The rear shield carries a servo motor's rear bearing, brake and encoder, 10,000 a year, near 120 °C. From its housing face it meets a sealed 48.4 H7 housing bore; in front, a 19 × 6 bearing from 1 to 7 mm, with a 1 mm wave washer behind it, and a 1.4 N·m brake seated at 9 mm (24 recess; M2.5 on 37 at 30, 150, 260°); behind, at 3 mm, encoder tether (M2.5 on 34 at 0, 180°), bracket (M2.5 on 25.6 at 30, 150°) and earth screw (M3, radius 17.8, 131°), and at 8 mm a cover with a sealed 47.38 spigot 4.7 long. Six leads pass at radius 18 from 68 to 99° (90° is up, and angles run anticlockwise seen from behind), in a silicone grommet that snaps into the web, and screws enter the housing at M2.5 on 54 (60, 120, 210, 330°) and, through the cover, M3 on 56 (30, 150, 240, 300°).

So many seats at different depths suit an A380 die casting; only seats, faces and holes are machined.

A 3.5 mm web carries a central hub for the bearing. The bearing's seat is 19.02 mm, which lets the outer ring slide under the wave washer. The hub's end is turned to 23.96 mm as the brake's pilot, in the same chucking as the bearing seat and the housing spigot. Three ribs, 6 mm wide at the root, run from hub to spigot under the brake's screws, so the brake rests on solid metal 9 mm ahead of the face. Lower ribs give thread depth for tether and earth.

The M2.5 heads are sunk 2.8 mm in 4.8 mm counterbores, so the cover closes over them. That leaves 0.5 mm to the lead-in of the cover's seat; a 6 mm counterbore for an M3 head would break into it.

The leads' window is a curved slot whose walls lean 6°, so its core pulls cleanly.

The part in CadQuery (millimetres):

```python
"""Rear shield: z = 0 is the face toward the housing, z runs to the rear and y is up.

Names that end in _AT are distances behind the motor's mounting face, from which the housing face lies 154.
"""

import math
import cadquery as cq

FLANGE = 55
HOUSING_END_AT = 154
COVER_AT = 162
BODY_HALF, RIB_EDGE, TOP_EDGE_R = FLANGE / 2, 17, 1.2
RIB_CORNERS = [(BODY_HALF, 4, 0.8), (25.1, 6, 2), (24.2, 10, 2), (BODY_HALF, 11.9, 0.8), (BODY_HALF, RIB_EDGE, 1.2), (20.2, RIB_EDGE, 2.5)]  # half a side: out, along, radius
PORT_CIRCLE, COVER_CIRCLE = 54, 56  # screws lie in the outer ribs
FRONT_PORTS, COVER_PORTS = (60, 120, 210, 330), (30, 150, 240, 300)
SHIELD_SINK = (4.8, 2.8)
CLEARANCE = {2.5: 2.9, 3: 3.4}
PITCH = {2.5: 0.45, 3: 0.5}
LEAD_IN = 0.5
SMALL_SEAT, LARGE_SEAT, SPIGOT_PLAY = 47.4, 48.4, 0.02
GROOVE_W = 2
GROOVE_DEPTH = 1.2
GROOVE_FROM_FACE = 1.2
SHIELD_SPIGOT = 5
MOUTH_CHAMFER = (0.4, 1.1)  # leads the O-ring in: out, along
STOCK, DRAFT, CORE_DRAFT, CAST_R, ROOT_R = 0.5, 1, 3, 0.8, 0.6
WEB = 3
SPIGOT_INSIDE = 42.4
SHIELD_T = COVER_AT - HOUSING_END_AT
SHIELD_BORE, BOSS_D, BOSS_H, POST_TURNED_R = 15, 6, 3.5, 21
WINDOW_R, WINDOW_W, WINDOW_ARC, WINDOW_DRAFT = 18, 4.8, (68, 99), 6  # way for the leads
REAR_BEARING, REAR_BEARING_AT = (8, 19, 6, 11.5), 147  # it passes through the brake
SEAT_OVER = 0.01  # added to the bearing seat's radius, for the outer ring to slide
WAVE_WASHER = (18.6, 15.3, 0.25, 1)  # outside, inside, sheet, working height (1.9 free)
BRAKE_SEAT_AT = 145
BRAKE_PILOT_D = 24
BRAKE_PILOT_H = 1
BRAKE_CIRCLE = 37
BRAKE_SCREWS = (30, 150, 260)  # unevenly spaced, so that the brake goes on with its leads on top
SHIELD_SEAT_Z = BRAKE_SEAT_AT - HOUSING_END_AT  # in the rear shield: the brake's seat, the hub's end, the floor of the bearing's seat
SHIELD_HUB_Z = SHIELD_SEAT_Z - BRAKE_PILOT_H
SHIELD_FLOOR_Z = REAR_BEARING_AT + REAR_BEARING[2] + WAVE_WASHER[3] - HOUSING_END_AT
TETHER_CIRCLE = 34
TETHER_SCREWS = (0, 180)
BRACKET_CIRCLE = 25.6
BRACKET_SCREWS = BRAKE_SCREWS[:2]
BRACKET_THREAD = 5.5
EARTH_R = 17.8
EARTH_ANGLE = 131
EARTH_PAD = (17.5, 135, 9)  # it takes the earth screw's thread: out, angle, wide


def polar(radius, angle):
    return radius * math.cos(math.radians(angle)), radius * math.sin(math.radians(angle))


def on_circle(diameter, angles):
    return [polar(diameter / 2, angle) for angle in angles]


def lean(height, draft):
    return height * math.tan(math.radians(draft))


def level(z):
    return cq.Workplane("XY", origin=(0, 0, z))


def outline(plane, corners, inset=0):
    """A closed wire through corners (x, y), or (x, y, radius) where the corner is rounded.

    An inset moves it inward; that takes counterclockwise corners, all of them rounded.
    """
    points = [cq.Vector(*corner[:2]) for corner in corners]
    path = plane
    for i, point in enumerate(points):
        r = sum(corners[i][2:])
        start = point
        if r:
            back = (points[i - 1] - point).normalized()
            ahead = (points[(i + 1) % len(points)] - point).normalized()
            middle, half = (back + ahead).normalized(), back.getAngle(ahead) / 2
            center, tangent = point + middle * (r / math.sin(half)), r / math.tan(half)
            scale = 1 - inset / r if back.cross(ahead).z < 0 else 1 + inset / r
            start = center + (point + back * tangent - center) * scale
            top = center - middle * (r * scale)
            end = center + (point + ahead * tangent - center) * scale
        path = path.lineTo(start.x, start.y) if i else path.moveTo(start.x, start.y)
        if r:
            path = path.threePointArc((top.x, top.y), (end.x, end.y))
    return path.close()


def turned(corners):
    """Half a section, (radius, z), revolved about z."""
    return outline(cq.Workplane("XZ"), corners).revolve(360, (0, 0, 0), (0, 1, 0))


def drafted(corners, z, height, angle):
    """A prism that rises from z, its walls leaning in."""
    foot = outline(level(z), corners).val()
    head = outline(level(z + height), corners, lean(height, angle)).val()
    return cq.Workplane(obj=cq.Solid.makeLoft([foot, head], True))


def drilling(d, depth):
    """Section of a blind tapped hole that goes down from z = 0: the thread, the tap drill below it, the drill's point."""
    core, deep = (d - PITCH[d]) / 2, depth + 2 * PITCH[d]
    return [(0, 0), (d / 2, 0), (d / 2, -depth), (core, -depth), (core, -deep), (0, -deep - lean(core, 20))]


def tapped_hole(d, depth):
    return turned(drilling(d, depth))


def body_corners(top=BODY_HALF, edge_r=TOP_EDGE_R):
    """The body's outline: three ribs on each side and underneath, relieved corners, a flat top."""
    side = [(out, -along, r) for out, along, r in RIB_CORNERS[::-1]] + RIB_CORNERS
    relief, _, relief_r = RIB_CORNERS[-1]
    left, bottom = [(-x, -y, r) for x, y, r in side], [(y, -x, r) for x, y, r in side]
    return side + [(RIB_EDGE, relief, relief_r), (RIB_EDGE, top, edge_r), (-RIB_EDGE, top, edge_r), (-RIB_EDGE, relief, relief_r)] + left + bottom


def spigot_profile(seat, length):
    """A turned spigot from its root to its end, as (radius, distance from the face): land, O-ring groove, land, lead-in."""
    r, floor = (seat - SPIGOT_PLAY) / 2, seat / 2 - GROOVE_DEPTH
    near, far = GROOVE_FROM_FACE, GROOVE_FROM_FACE + GROOVE_W
    return [(r, 0), (r, near), (floor, near), (floor, far), (r, far), (r, length - LEAD_IN), (r - LEAD_IN, length)]


def raw_spigot(seat, face, end):
    """A spigot as cast, from its end to its rounded root on the face."""
    root = seat / 2 + STOCK + lean(abs(end - face), CORE_DRAFT)
    return [(seat / 2 + STOCK, end), (root, face, ROOT_R), (root + ROOT_R, face)]


def shield_boss(length, width, height, draft_angle):
    """It stands on the rear shield's web with a rounded root, and runs from the origin toward the hub."""
    origin = (-length / 2, 0, -STOCK)
    end_width = width - 2 * lean(height - STOCK, draft_angle)
    boss = (
        cq.Workplane("XY", origin=origin)
        .slot2D(length + width, width)
        .workplane(offset=STOCK - height)
        .slot2D(length + end_width, end_width)
        .loft(ruled=True)
    )
    foot_width = width + 2 * CAST_R
    boss = boss.union(cq.Workplane("XY", origin=origin).slot2D(length + foot_width, foot_width).extrude(STOCK))
    root = boss.faces("|Z").faces(">Z[1]").val().innerWires()[0]
    return boss.newObject(root.Edges()).fillet(ROOT_R)


def placed(boss, radius, angle):
    return boss.translate((radius, 0, 0)).rotate((0, 0, 0), (0, 0, 1), angle)


def rear_shield_casting():
    """As it leaves the die; z = 0 is the face toward the housing, and the die parts at that raw face."""
    seat_z, hub_z, spigot_z = SHIELD_SEAT_Z - STOCK, SHIELD_HUB_Z - STOCK, -SHIELD_SPIGOT - STOCK
    hub, rim = BRAKE_PILOT_D / 2 + STOCK, SPIGOT_INSIDE / 2
    casting = drafted(body_corners(), -STOCK, SHIELD_T + 2 * STOCK, 1.5 * DRAFT)
    casting = casting.union(turned([
        (0, 0), (0, hub_z), (hub, hub_z), (hub + lean(-hub_z, CORE_DRAFT), -STOCK, CAST_R), (rim - lean(-spigot_z, CORE_DRAFT), -STOCK, CAST_R), (rim, spigot_z),
        *raw_spigot(LARGE_SEAT, -STOCK, spigot_z), (rim, 0)]))
    for angle in TETHER_SCREWS:  # low ribs for the tether's screws
        casting = casting.union(placed(shield_boss(BOSS_D, BOSS_D, BOSS_H, CORE_DRAFT), BRAKE_CIRCLE / 2, angle))
    casting = casting.union(placed(shield_boss(BOSS_D / 2, EARTH_PAD[2], BOSS_H, CORE_DRAFT), EARTH_PAD[0], EARTH_PAD[1]))
    for angle in BRAKE_SCREWS:  # high ribs from hub to spigot carry the brake
        casting = casting.union(placed(shield_boss(BOSS_D, BOSS_D, -seat_z, 1.5 * DRAFT), BRAKE_CIRCLE / 2, angle))
    for core in rear_shield_cores():
        casting = casting.cut(core)
    return casting


def window(width, z, arc=WINDOW_ARC):
    """A curved slot above the rear bearing."""
    start, end = arc
    middle, inner, outer = (start + end) / 2, WINDOW_R - width / 2, WINDOW_R + width / 2

    def tip(angle, turn):
        (x, y), (dx, dy) = polar(WINDOW_R, angle), polar(width / 2, angle + turn)
        return x + dx, y + dy

    return (
        level(z)
        .moveTo(*polar(outer, start))
        .threePointArc(polar(outer, middle), polar(outer, end))
        .threePointArc(tip(end, 90), polar(inner, end))
        .threePointArc(polar(inner, middle), polar(inner, start))
        .threePointArc(tip(start, -90), polar(outer, start))
        .close()
        .val()
    )


def rear_shield_cores():
    """What the die leaves open from the front (the bearing seat), and from the rear (recess, shaft hole and window)."""
    hub_z = SHIELD_HUB_Z - STOCK
    seat, hole, recess, floor = REAR_BEARING[1] / 2 - 0.6 * STOCK, SHIELD_BORE / 2 - STOCK, SMALL_SEAT / 2 - 0.6 * STOCK, WEB + STOCK
    front = turned([(0, hub_z), (seat, hub_z), (seat - lean(-hub_z, CORE_DRAFT), -STOCK, ROOT_R), (0, -STOCK)])
    rear = turned([(0, -STOCK), (hole - lean(floor + STOCK, 2 * CORE_DRAFT), -STOCK), (hole, floor), (recess - lean(SHIELD_T - WEB, 1.5 * CORE_DRAFT), floor, ROOT_R),
                   (recess, SHIELD_T + STOCK), (0, SHIELD_T + STOCK)])
    depth = floor + STOCK + CAST_R
    narrow = window(WINDOW_W - 2 * lean(depth, WINDOW_DRAFT), floor - depth)
    rear = rear.union(cq.Workplane(obj=cq.Solid.makeLoft([narrow, window(WINDOW_W, floor)], True)))
    return front, rear


seat_z, hub_z, floor_z, (flare, run) = SHIELD_SEAT_Z, SHIELD_HUB_Z, SHIELD_FLOOR_Z, MOUTH_CHAMFER
seat, pilot, inside = REAR_BEARING[1] / 2 + SEAT_OVER, (BRAKE_PILOT_D - 2 * SPIGOT_PLAY) / 2, POST_TURNED_R
shield = rear_shield_casting()
shield = shield.cut(turned([
    (FLANGE, 0), *[(r, -z) for r, z in spigot_profile(LARGE_SEAT, SHIELD_SPIGOT)], (inside, -SHIELD_SPIGOT), (inside, seat_z), (pilot, seat_z),
    (pilot, hub_z + 0.3), (pilot - 0.3, hub_z), (seat + LEAD_IN, hub_z), (seat, hub_z + LEAD_IN), (seat, floor_z), (0, floor_z), (0, -FLANGE),
    (FLANGE, -FLANGE)]))  # spigot, brake seat and bearing seat
shield = shield.cut(turned([
    (FLANGE, SHIELD_T), (SMALL_SEAT / 2 + flare, SHIELD_T), (SMALL_SEAT / 2, SHIELD_T - run), (SMALL_SEAT / 2, WEB), (SHIELD_BORE / 2, WEB),
    (SHIELD_BORE / 2, floor_z), (0, floor_z), (0, FLANGE), (FLANGE, FLANGE)]))  # seat for the cover, and the floor
shield = (
    shield.copyWorkplane(level(SHIELD_T))
    .pushPoints(on_circle(COVER_CIRCLE, COVER_PORTS))
    .hole(CLEARANCE[3], SHIELD_T)
    .copyWorkplane(level(SHIELD_T))
    .pushPoints(on_circle(PORT_CIRCLE, FRONT_PORTS))
    .cboreHole(CLEARANCE[2.5], *SHIELD_SINK, SHIELD_T)
    .copyWorkplane(level(WEB))
    .pushPoints(on_circle(BRAKE_CIRCLE, BRAKE_SCREWS))
    .hole(CLEARANCE[2.5], WEB - seat_z)
    .copyWorkplane(level(WEB))
    .pushPoints(on_circle(TETHER_CIRCLE, TETHER_SCREWS))
    .hole(2.5, WEB + BOSS_H)  # M2.5
    .copyWorkplane(level(WEB))
    .pushPoints([polar(EARTH_R, EARTH_ANGLE)])
    .hole(3, WEB + BOSS_H)  # M3
)
for x, y in on_circle(BRACKET_CIRCLE, BRACKET_SCREWS):
    shield = shield.cut(tapped_hole(2.5, BRACKET_THREAD).translate((x, y, WEB)))

result = shield
```
